- Sits between the upper end of a suspension spring and the flat steel plate above it. It centres the spring round a chromed guide pole that must not be scratched.
- Pole: 40 mm diameter, through the middle.
- Spring: 77 mm outside, 11 mm wire, so 55 mm inside; closed ends.
- Height between plate and spring end: 3 mm.
- At full compression a steel tube round the pole, 52 mm in diameter, comes within 25 mm of the plate.
- Load: up to 4.4 kN at full compression, with constant small movements.
- Dust, water and some grease.
- 160 a year.

Steel here would mark the chrome as soon as the spring leaned. Acetal does not, and it takes up no water worth counting. The load spreads over the spring's end ring, π/4 x (77² - 55²) = 2,280 mm², so the plastic sees about 2 MPa, and somewhat more where the end coil tapers.

The seat is a 77 mm flange, 3 mm thick, with a 54 mm collar that reaches into the spring. Overall height is 14 mm, so the collar stands 11 mm proud, one wire thickness. It has 0.5 mm of play in the coil all round. The bore is 40.5 mm, which leaves the pole free. A 1.5 mm chamfer leads the collar into the coil.

At 160 a year a mould does not pay. I turn, bore and part the seats from acetal tube.

CAD program (CadQuery, mm):

```python
"""Spring seat. Keeps the spring off the pole's chrome.

Drawn upside down: z = 0 is the face against the plate, and in use the collar points down.
"""

import cadquery as cq

SEAT_T = 3
SPRING_OD = 77

seat = (
    cq.Workplane("XY")
    .circle(SPRING_OD / 2)
    .extrude(SEAT_T)
    .faces(">Z")
    .workplane()
    .circle(27)
    .extrude(14 - SEAT_T)
    .faces(">Z")
    .edges()
    .chamfer(1.5)
    .faces(">Z")
    .workplane()
    .hole(2 * 20.25)
    .faces(">Z")
    .edges(cq.selectors.RadiusNthSelector(0))
    .chamfer(1)
)

result = seat
```
